The hollow foot of a robot arm is closed from below by a 1.5 mm cover plate, and this part keeps dust and splashes out of that joint. The cover is 119.2 mm across and lies in a recess 120 mm across and 4.5 mm deep. The opening in the recess floor is 100 mm across. Four M3 screws pass on a 110 mm circle, and their 1.65 mm high heads must stay inside the recess. Two 9 mm pockets also break the recess floor, centred 53.2 mm from the axis, so the floor is whole only beyond 57.7 mm radius. The foot stands indoors on a bench, nothing moves, and the target is IP54. We need 4,000 a year.

The recess leaves 4.5 − 1.5 − 1.65 = 1.35 mm for a squeezed seal. I take 1.5 mm foam and squeeze it to 1 mm, which keeps the screw heads 0.35 mm inside the foot's face. Foam closes under four small screws without bowing the thin cover, where solid rubber would press much harder.

The ring covers the whole seat, from 100 to 119.2 mm across. The outer edge matters most: beside the two pockets, only the 1.9 mm beyond 57.7 mm radius still seals. A narrow ring inside the screws would lose its seat at the pockets.

Four 3.4 mm holes let the screws through and hold the ring in place during fitting. The flat outline is cut from sheet on a steel-rule die, which is cheap to make.

CAD program (build123d, mm):

```python
"""Foot gasket."""

import math
from collections import namedtuple
from build123d import *

CLEAR = {3: 3.4, 4: 4.5, 5: 5.5, 6: 6.6, 8: 8.5}
Bolts = namedtuple("Bolts", "count r d length")
FOOT_ROOM_R = 50
FOOT_RECESS_R = 60
COVER_R, COVER_BOLTS = FOOT_RECESS_R - 0.4, Bolts(4, 55, 3, 8)
COVER_FOAM = 1.5


def polar(r, degrees, z=0):
    return Vector(r * math.cos(math.radians(degrees)), r * math.sin(math.radians(degrees)), z)


def bolt_places(bolts, z=0):
    return [polar(bolts.r, (k + 0.5) * 360 / bolts.count, z) for k in range(bolts.count)]


def cover_outline():
    with BuildSketch() as disc:
        Circle(COVER_R)
        with Locations(*bolt_places(COVER_BOLTS)):
            Circle(CLEAR[3] / 2, mode=Mode.SUBTRACT)
    return disc.sketch


with BuildPart() as gasket:
    extrude(cover_outline(), COVER_FOAM)
    Hole(FOOT_ROOM_R)

result = gasket.part
```
